Each fan on the chiller's rear panel has a finger guard of nine concentric rings in 1.6 mm wire. Their radii run from 13 to 73 mm in steps of 7.5 mm. Your part holds the rings together and fixes them to the panel. Two are used per guard, half a turn apart, and 12,000 a year.

Measure from the fan's axis and the panel's outer face. The largest ring's centre stands 4.25 mm off the panel, the other eight 5.7 mm. Every ring must be supported at four places, 90° apart, and touch your part there for welding.

The fixing points are two of the fan's own M4 screws, at a radius of 81 mm, at 0° and 180°, with 9 mm washers. The fan's opening has a radius of 72 mm. The other fan, with the same guard, is centred 152 mm away along the 90° line, so at 90° and 270° nothing may reach beyond 76 mm. Expect hands leaning on the guard, and damp, dusty air.

Two pieces must give four supports, so each is an L: one 2 mm steel wire that runs in along one arm, turns at the fan's axis with a 7 mm radius, and runs out along the next. CNC wire bending makes it in one go. After welding to the rings the whole guard is chromed against rust.

The arms lie 7.5 mm off the panel. There they just touch the outer side of the eight inner rings. At a radius of 74.8 mm both arms turn down toward the panel, and those legs touch the largest ring from outside. Each crossing is then a point contact, as resistance welding wants.

One leg ends just above the panel. Its outer side is at 75.8 mm, which leaves 0.4 mm to the leg of the other fan's guard, so the welding jig must keep it from standing further out. The other bends flat and forms an open hook round the M4 screw, with 4.4 mm inside. A closed eye would make the wire cross itself and lift the washer. Half a turn and a 2 mm tail under the 9 mm washer hold it.

The model, in build123d:

```python
"""Guard stay."""

from math import acos, cos, degrees, radians, sin
from build123d import *

FAN_PCD = 162
RING_WIRE = 1.6
RING_OUTER = 73
STAY_WIRE, STAY_Z, STAY_BEND, STAY_CORNER, EYE_R = 2, 7.5, 2.5, 7, 3.2
CUT = Mode.SUBTRACT


def polar(r, angles, x=0, y=0):
    return [(x + r * cos(radians(a)), y + r * sin(radians(a))) for a in angles]


def run(*points, r):
    with BuildLine() as line:
        FilletPolyline(*points, radius=r)
    return line.wire().order_edges()


STAY_R = RING_OUTER + (RING_WIRE + STAY_WIRE) / 2  # where the stays turn down round the outer ring


def stay_path():
    low, start = STAY_WIRE / 2, 180 - degrees(acos(EYE_R / (FAN_PCD / 2 - STAY_R)))
    eye = Edge.make_three_point_arc(*[(*p, low) for p in polar(EYE_R, (start, start - 90, start - 180), FAN_PCD / 2)])  # an open hook under a washer
    return [*run((0, STAY_R, low), (0, STAY_R, STAY_Z), (0, 3 * STAY_CORNER, STAY_Z), r=STAY_BEND),
            *run((0, 3 * STAY_CORNER, STAY_Z), (0, 0, STAY_Z), (3 * STAY_CORNER, 0, STAY_Z), r=STAY_CORNER),
            *run((3 * STAY_CORNER, 0, STAY_Z), (STAY_R, 0, STAY_Z), (STAY_R, 0, low), eye @ 0, r=STAY_BEND),
            eye, Edge.make_line(eye @ 1, eye @ 1 + (eye % 1) * STAY_WIRE)]


path = stay_path()
d = STAY_WIRE
bore = 0

with BuildPart() as pipe:
    with BuildSketch(Plane(path[0] @ 0, z_dir=path[0] % 0)):
        Circle(d / 2)
        if bore:
            Circle(bore / 2, mode=CUT)
    sweep(path=Wire(path))

result = pipe.part
```
